Five of these members form the floor on which two waste buckets stand in a pull-out frame, so 300,000 are needed each year. Each spans 210.8 mm between flat steel faces, with its top 25 mm above the cabinet floor. The worst one carries 62 N, half of a full bucket, spread along its length. It may sag by 2 mm at most; the bucket's collar stands 3 mm above the frame and must not land on it. The bucket's underside reaches 102.6 mm to each side of the middle. Three lengthwise members are joined on from below. Drips and cleaning agents reach everything here.

Sag sets the size. As a pin-ended beam under 62 N, a 4 mm round wire would sink 2.9 mm, too much. A 5 mm wire sinks 1.2 mm, and its stress is 62 x 210.8 / 8 / 12.3, about 133 MPa, well under the 355 MPa of S355.

Round wire is cheap at this number: it comes off a coil, is straightened and cropped, and welds easily where it crosses others.

The ends are resistance butt welded to the side faces. Each weld throws up a collar about 6 mm across and 1.5 mm long. The collars start 103.9 mm from the middle, outside the bucket's underside, so the bucket still sits on plain wire. Their extra girth holds as much steel as 1.3 mm of wire, so the blank is cut that much longer. Chrome goes on after welding and covers the joints.

The model, in CadQuery:

```python
"""Cross wire, along X; the origin is its middle, 22.5 mm above the cabinet floor."""

import cadquery as cq

WIDTH = 248
STRAP_T = 2.5
SIDE_SPACE = 13.1  # room for the ball-bearing slide at each side: the middle of the 12.7 +0.8/-0 that it asks for
SLIDE_X = WIDTH / 2 - STRAP_T
BAR_T = 3
FOOT_X = SLIDE_X - SIDE_SPACE - BAR_T / 2
WIRE_D = 5
UPSET_D, UPSET_L = 6, 1.5  # collar that each butt weld throws up
CROSS_L = 2 * FOOT_X - BAR_T

result = (
    cq.Workplane("YZ", origin=(-CROSS_L / 2, 0, 0))
    .circle(UPSET_D / 2)
    .extrude(UPSET_L)
    .faces(">X")
    .workplane()
    .circle(WIRE_D / 2)
    .extrude(CROSS_L - 2 * UPSET_L)
    .faces(">X")
    .workplane()
    .circle(UPSET_D / 2)
    .extrude(UPSET_L)
)
```
